The upper finger grip of a flying spinner: the child's fingertip rests on it while the body turns freely below. Heights are from the toy's underside.

- It is pushed onto a 1.98 mm steel spindle, knurled at its end and chamfered by 0.2 mm, whose top stands at 38.5 mm. The spindle's end must set how far it goes on.
- A thrust washer, 3.2 mm across, has its top at 34.9; leave 0.1 mm over it.
- The spinning hub below has screw heads up to 34.45 on radius 11.4.
- A charging plug passes outside radius 14, up to 35.7.
- A charging lamp 10 mm off the axis should be visible through it.
- Fingertip load: 50 N down at the middle. A 90 N pull is also tested.
- The whole toy may be 45 mm high. We need 200,000 a year.

A fingertip wants a broad, smooth face, so the cap is 25 mm across with its middle dished by 0.3 mm. ABS, moulded, is enough: at 50 N the flat of the spindle's end, 1.58 mm across, bears on the cap with 50 / 1.96 = 26 MPa.

The hub's bore is closed at 38.5 mm, where the spindle bottoms. The bore is a snug fit with six small ribs that bite 0.05 mm a side and settle into the knurl. That makes a press fit 3.5 mm long, and whether it stands 90 N has to be tested.

The face is only 1.15 mm thick. Two crossed ribs, about 1.1 mm wide, run behind its four spokes and stiffen it against a knock. Between the spokes are two rows of slots; the outer row, from radius 9.4 to 11.2, shows the lamp. The skirt ends at 35 mm, clear of the screw heads, and the mould halves meet in the slots, so no slide is needed.

The part in CadQuery (millimetres):

```python
"""Upper cap."""

from math import radians, tan
import cadquery as cq

HEIGHT = 40
WALL = 1
SPINDLE_D = 1.98
SPINDLE_L = 37
SPINDLE_Z = (HEIGHT - SPINDLE_L) / 2
BEARING_W = 1.5
SEAT_PLAY, SEAT_CRUSH, SEAT_RIBS, SEAT_RIB_R = 0.09, 0.1, 6, 0.2
UPPER_BEARING_Z = 33
WASHER_T = 0.3
FLOAT = 0.1
CAP_R = 12.5
CAP_H = 5
CAP_T = 1.15
CAP_DISH = 0.3
CAP_SLOTS, CAP_GROOVE, CAP_SPOKE_W = [(9.4, 11.2), (7, 8.3)], (4.7, 5.7), 2
SPOKES = 4
CAP_HUB_R, CAP_FIT = 2.2, (-0.005, 0.05)  # a side: a snug bore, and ribs that settle into the knurl; pressed on until the spindle bottoms
CAP_RIB_T = 1.1
UPPER_CAP_RIB_Z = (35.2, 36.5)


def lean(height, angle=1):
    """What a draft of that angle takes off over a height."""
    return height * tan(radians(angle))


def ribbed_seat(d, depth, play=SEAT_PLAY, crush=SEAT_CRUSH):
    """The room of a seat for a part of diameter d, from its floor at z = 0 up to its mouth: crush ribs and a lead-in."""
    r = d / 2 + play
    ribs = (
        cq.Workplane("XY")
        .polarArray(d / 2 - crush + SEAT_RIB_R, 180 / SEAT_RIBS, 360, SEAT_RIBS)
        .circle(SEAT_RIB_R)
        .extrude(depth)
    )
    lead_in = cq.Solid.makeCone(r - 0.25, r + 0.1, 0.4, pnt=cq.Vector(0, 0, depth - 0.4))
    return cq.Workplane("XY").circle(r).extrude(depth).cut(ribs).union(cq.Workplane(obj=lead_in))


def make_upper_cap():
    bottom, under, hub_z = HEIGHT - CAP_H, HEIGHT - CAP_T, UPPER_BEARING_Z + BEARING_W + WASHER_T + 2 * FLOAT
    dish_r, top_r = CAP_SLOTS[1][1] + 0.1, CAP_R - lean(CAP_H, 1.5)
    seat, (root_z, end_z) = ribbed_seat(SPINDLE_D, SPINDLE_Z + SPINDLE_L - hub_z, *CAP_FIT), UPPER_CAP_RIB_Z
    side = [(CAP_HUB_R + 2, root_z), (dish_r, end_z), (CAP_R, end_z), (CAP_R, HEIGHT)]
    outline = cq.Workplane("XZ").polyline(side + [(-x, z) for x, z in reversed(side)]).close().extrude(CAP_RIB_T, both=True)
    rib = (
        cq.Workplane("XY", origin=(0, 0, HEIGHT - CAP_T / 2))
        .rect(2 * CAP_R - WALL, CAP_RIB_T + 0.1)
        .extrude(-CAP_H, taper=0.6)
        .intersect(outline)
    )
    cap = (
        cq.Workplane("XZ")
        .polyline([
            (0, hub_z), (CAP_HUB_R - 0.1, hub_z), (CAP_HUB_R, under - CAP_DISH), (CAP_GROOVE[1] + 0.6, under - CAP_DISH), (dish_r, under),
            (top_r - WALL, under), (CAP_R - WALL, bottom + 0.4), (CAP_R - WALL + 0.4, bottom), (CAP_R, bottom), (top_r, HEIGHT), (dish_r, HEIGHT),
            (CAP_GROOVE[1] + 0.6, HEIGHT - CAP_DISH), (0, HEIGHT - CAP_DISH),
        ])
        .close()
        .revolve(360, (0, 0, 0), (0, 1, 0))
        .faces(">Z")
        .edges(cq.selectors.RadiusNthSelector(-1))
        .fillet(0.5)
    )
    spokes = cq.Workplane("XY")
    for i in range(SPOKES // 2):
        angle = i * 360 / SPOKES
        cap = cap.union(rib.rotate((0, 0, 0), (0, 0, 1), angle))
        spoke = cq.Workplane("XY", origin=(0, 0, HEIGHT)).box(2 * CAP_R, CAP_SPOKE_W, 2 * CAP_H)
        spokes = spokes.add(spoke.rotate((0, 0, 0), (0, 0, 1), angle))
    spokes = spokes.combine()

    # Two rows of slots and a shallow groove between four spokes
    for rows, depth in ((CAP_SLOTS, CAP_T + CAP_DISH + 0.1), ([CAP_GROOVE], CAP_DISH + 0.2)):
        for r0, r1 in rows:
            ring = cq.Workplane("XY", origin=(0, 0, HEIGHT - depth)).circle(r1).circle(r0).extrude(depth)
            cap = cap.cut(ring.cut(spokes))

    dimple = cq.Solid.makeCone(0.4, 0.7, 0.2, pnt=cq.Vector(0, 0, HEIGHT - CAP_DISH - 0.2))
    return (
        cap.cut(cq.Workplane(obj=dimple))
        .cut(seat.rotate((0, 0, 0), (1, 0, 0), 180).translate((0, 0, SPINDLE_Z + SPINDLE_L)))
    )


result = make_upper_cap()
```
